A wall-hung switch panel, 600 mm wide and 400 mm high, needs the back and both sides of its IP55 box, 500 a year. From the middle of the back's outer face, four M8 wall bolts pass at x ±280, z ±180; roof and floor fit between the sides; two hinge leaves sit 178 mm forward, reaching from x 280.4 outward and to 192.6 mm forward, each on two M4 screws at x 285, z ±111 and ±149; and two 5.5 mm sealing plugs sit 178 mm forward at x -291, z ±130. The closed door's inner face is 198.5 mm forward and carries a foam seal 6.5 mm thick, centred on x ±281.75 and z ±181.75; a plate 550 mm wide must pass the opening, the bolts carry up to 25 kg, and a push on the open door puts 15 N m on each hinge.

The shell has to hang the panel, hold the door and give its seal an even edge to press on. I fold back and sides from one 1.2 mm DC01 sheet, so the two upright rear corners have no seam to weld or leak. Laser and brake need no die of their own for 500 a year; powder coat follows once roof and floor are welded in.

Each side's front edge turns 21 mm inward, 16 mm forward and 5.5 mm outward. The lip's face then stands 194 mm from the back, 4.5 mm short of the door, and squeezes the 6.5 mm seal by 2 mm, or 31%. Behind the lip is a gutter that leads away water passing the door's edge and has room for the hinge leaves. The opening is 558 mm wide, which leaves the plate 4 mm a side. The folded edges are mitred at their ends to meet those of roof and floor.

The part in build123d (millimetres):

```python
"""Body shell."""

from functools import cache
from build123d import *

WIDTH, HEIGHT, DEPTH = 600, 400, 200
BODY_T, BODY_DEPTH = 1.2, 178
FLANGE, RIM, LIP = 21, 16, 5.5
LIP_CORNER = 3
WALL_HOLE, WALL_HOLE_X, WALL_HOLE_Z = 8.5, 280, 180  # the installer's M8 bolts need sealing washers for IP55
SPARE_HOLE, SPARE_X = 5.5, 291
HINGE_Z = 130
HINGE_SCREW_X = 285
HINGE_SCREW_Z = 19
SIDES = (1, -1)
CUT = Mode.SUBTRACT


def disc(d, at=(0, 0)):
    with BuildSketch() as sketch:
        with Locations(at):
            Circle(d / 2)
    return sketch.sketch


def outline(points):
    points = list(points)
    if sum(a[0] * b[1] - b[0] * a[1] for a, b in zip(points, points[1:] + points[:1])) < 0:
        points.reverse()
    with BuildSketch() as sketch:
        Polygon(*points, align=None)
    return sketch.sketch


def mirrored(half):
    """A line of points, carried on by its mirror image in the upright axis."""
    return list(half) + [(-u, v) for u, v in reversed(half)]


def folded(points, t, r=None):
    """Section of a sheet t thick, bent at the corners of its middle line, inside radius r."""
    r, points = r or t, [Vector(*p) for p in points]
    ways = [(b - a).normalized() for a, b in zip(points, points[1:])]
    normals = [Vector(-w.Y, w.X) * (t / 2) for w in ways]
    shifts = [normals[0], *((a + b) / (1 + a.dot(b) / a.dot(a)) for a, b in zip(normals, normals[1:])), normals[-1]]
    left, right = ([p + s * side for p, s in zip(points, shifts)] for side in SIDES)
    with BuildSketch() as sketch:
        add(outline((p.X, p.Y) for p in right + left[::-1]))
        for n in range(1, len(points) - 1):
            corners = (left[n], right[n]) if ways[n - 1].cross(ways[n]).Z > 0 else (right[n], left[n])
            for corner, radius in zip(corners, (r, r + t)):
                fillet(sketch.vertices().sort_by_distance(corner)[0], radius)
    return sketch.sketch


def pad(sketches, start, end, plane=Plane.XY, draft=0, mode=Mode.ADD, blend=0):
    """Extrudes one sketch or several between two levels over a plane; draft narrows them toward the end, whose edges are rounded to `blend`."""
    solids = []
    for sketch in sketches if isinstance(sketches, list) else [sketches]:
        for face in sketch.faces():
            solid = Solid.extrude(face, (0, 0, abs(end - start)))
            if draft:
                solid = solid.draft(solid.faces() - solid.faces().filter_by(Plane.XY), Plane.XY, draft)
            if blend:
                solid = solid.fillet(blend, solid.edges().group_by(Axis.Z)[-1])
            solids.append(plane.offset(start).location * (solid if end > start else solid.mirror(Plane.XY)))
    add(solids, mode=mode)


def cut(sketches, start, end, plane=Plane.XY, draft=0, blend=0):
    pad(sketches, start, end, plane, draft, CUT, blend)


def corners(x, y):
    return [(a * x, b * y) for b in SIDES for a in (-1, 1)]


def rim_line(half):
    """Middle line of a wall's front edge: flange, throat and lip, as (outward, y)."""
    t = BODY_T / 2
    throat = half - FLANGE + t
    return [(half - t, t - BODY_DEPTH), (throat, t - BODY_DEPTH), (throat, t - BODY_DEPTH - RIM), (half - FLANGE + LIP, t - BODY_DEPTH - RIM)]


def round_lip():
    """Rounds the corners of the lip that the seal meets."""
    less = 2 * (FLANGE - LIP)
    with BuildSketch() as waste:
        Rectangle(WIDTH, HEIGHT)
        RectangleRounded(WIDTH - less, HEIGHT - less, LIP_CORNER, mode=CUT)
    cut(waste.sketch, BODY_DEPTH + RIM / 2, DEPTH, Plane.XZ)


@cache
def make_shell():
    """Back and both sides, folded from one sheet."""
    x, z, bend = WIDTH / 2, HEIGHT / 2, 2 * BODY_T
    inset = FLANGE - bend
    with BuildPart() as shell:
        pad(folded(mirrored([*rim_line(x)[::-1], (x - BODY_T / 2, -BODY_T / 2)]), BODY_T), -z, z)
        mitre = mirrored([(x - inset, z - inset), (x - bend, z - bend), (x - bend, z)])
        cut([outline((u, side * v) for u, v in mitre) for side in SIDES], BODY_DEPTH - bend, DEPTH, Plane.XZ)
        round_lip()
        cut([disc(WALL_HOLE, at) for at in corners(WALL_HOLE_X, WALL_HOLE_Z)], 0, BODY_T, Plane.XZ)
        holes = [disc(SPARE_HOLE, (-SPARE_X, side * HINGE_Z)) for side in SIDES]
        holes += [disc(4.5, (HINGE_SCREW_X, a * HINGE_Z + b * HINGE_SCREW_Z)) for a in SIDES for b in SIDES]
        cut(holes, BODY_DEPTH - BODY_T, BODY_DEPTH, Plane.XZ)
    return shell.part


result = make_shell()
```
